- The crossbeam of a desktop engraver: it carries a wheeled tool carriage and is the track that the carriage runs on.
- It spans 790 mm between two upright plates. Each plate is 8 mm thick and holds it by two M5 x 20 screws, 20 mm apart one above the other, centred on the beam.
- Four wheels of 24 mm diameter grip it, two above and two below, with axles 30.45 mm from its centre line. Their rims have 45 degree flanks and a 6 mm crown.
- A belt 6 mm wide and 1.4 mm thick lies along its underside, further in than the wheels' rims, and is clamped at its ends with M3 slide-in nuts, 10 mm wide. At the carriage it bends round the two lower wheels, out to the motor's pulley and back.
- Load: 16 N of tool and carriage anywhere along it, and 10 N sideways from cutting.
- Sag under 0.2 mm at mid-span. Indoors, dusty. 2,000 a year.

Wheels, belt and nuts all want the same thing: a straight groove over the full length. Extruded 6063-T6 gives it without machining, and black anodising protects it.

The section is 20 x 40 mm, standing upright. Taking only a quarter of the solid rectangle's 106,700 mm⁴, 16 N at mid-span gives 16 x 790³ / (48 x 69,000 x 26,700) = 0.09 mm. Sideways the solid rectangle has only 26,700 mm⁴, and 10 N gives 0.22 mm on the same basis.

Each slot opens with a 9 mm mouth and 45 degree flanks, so a wheel's rim sinks in 1.5 mm and centres itself. Behind the 6.2 mm throat the slot widens to 11 mm for nuts and is 5.8 mm deep. That leaves 4.3 mm between a wheel's rim and the slot's floor, enough for the 1.4 mm belt to pass between them on its way to the pulley.

The two 4.2 mm cores, 20 mm apart, are already the tapping size for M5. They are threaded 15 mm deep at each end, for the 12 mm of screw that comes through the plate.

The model, in CadQuery:

```python
"""Beam."""

import cadquery as cq

CELL = 20
SLOT_MOUTH, SLOT_THROAT, SLOT_WIDE = 9, 6.2, 11
SLOT_LIP, SLOT_SIDE, SLOT_DEEP = 1.8, 3.4, 5.8
VOID_WAIST, PROFILE_R, CORE_D = 2.7, 1.5, 4.2
END_THREAD = 15  # M5 in the cores
BEAM_L = 790
SIDES = (-1, 1)


def slot_points(face):
    """One V-slot in a face that lies at y = face."""
    right = [(SLOT_MOUTH / 2, face), (SLOT_THROAT / 2, face - (SLOT_MOUTH - SLOT_THROAT) / 2), (SLOT_THROAT / 2, face - SLOT_LIP),
             (SLOT_WIDE / 2, face - SLOT_LIP), (SLOT_WIDE / 2, face - SLOT_SIDE), (SLOT_WIDE / 2 - SLOT_DEEP + SLOT_SIDE, face - SLOT_DEEP)]
    return [(-x, y) for x, y in right] + right[::-1]


length = BEAM_L
cores = [(0, j * CELL / 2) for j in SIDES]

quarter = [(CELL / 2 - SLOT_LIP, VOID_WAIST), (SLOT_THROAT / 2 + SLOT_DEEP - VOID_WAIST, VOID_WAIST), (SLOT_THROAT / 2, SLOT_DEEP)]
half = quarter + [(-x, y) for x, y in quarter[::-1]]
void = half + [(-x, -y) for x, y in half]

rail = (
    cq.Workplane("XY")
    .box(CELL, 2 * CELL, length)
    .edges("|Z")
    .fillet(PROFILE_R)
    .faces(">Z")
    .workplane(origin=(0, 0, 0))
    .pushPoints(cores)
    .hole(CORE_D)
    .polyline(void)
    .close()
    .cutThruAll()
)

end_slot = cq.Workplane("XY").polyline(slot_points(CELL)).close().extrude(length / 2, both=True)
for turn in (0, 180):
    rail = rail.cut(end_slot.rotate((0, 0, 0), (0, 0, 1), turn))

side_slot = cq.Workplane("XY").polyline(slot_points(CELL / 2)).close().extrude(length / 2, both=True)
for x, y in cores:
    for turn in (90, 270):
        rail = rail.cut(side_slot.rotate((0, 0, 0), (0, 0, 1), turn).translate((x, y, 0)))

for end in (">Z", "<Z"):
    rail = rail.faces(end).workplane(origin=(0, 0, 0)).pushPoints(cores).hole(5, END_THREAD)

result = rail
```
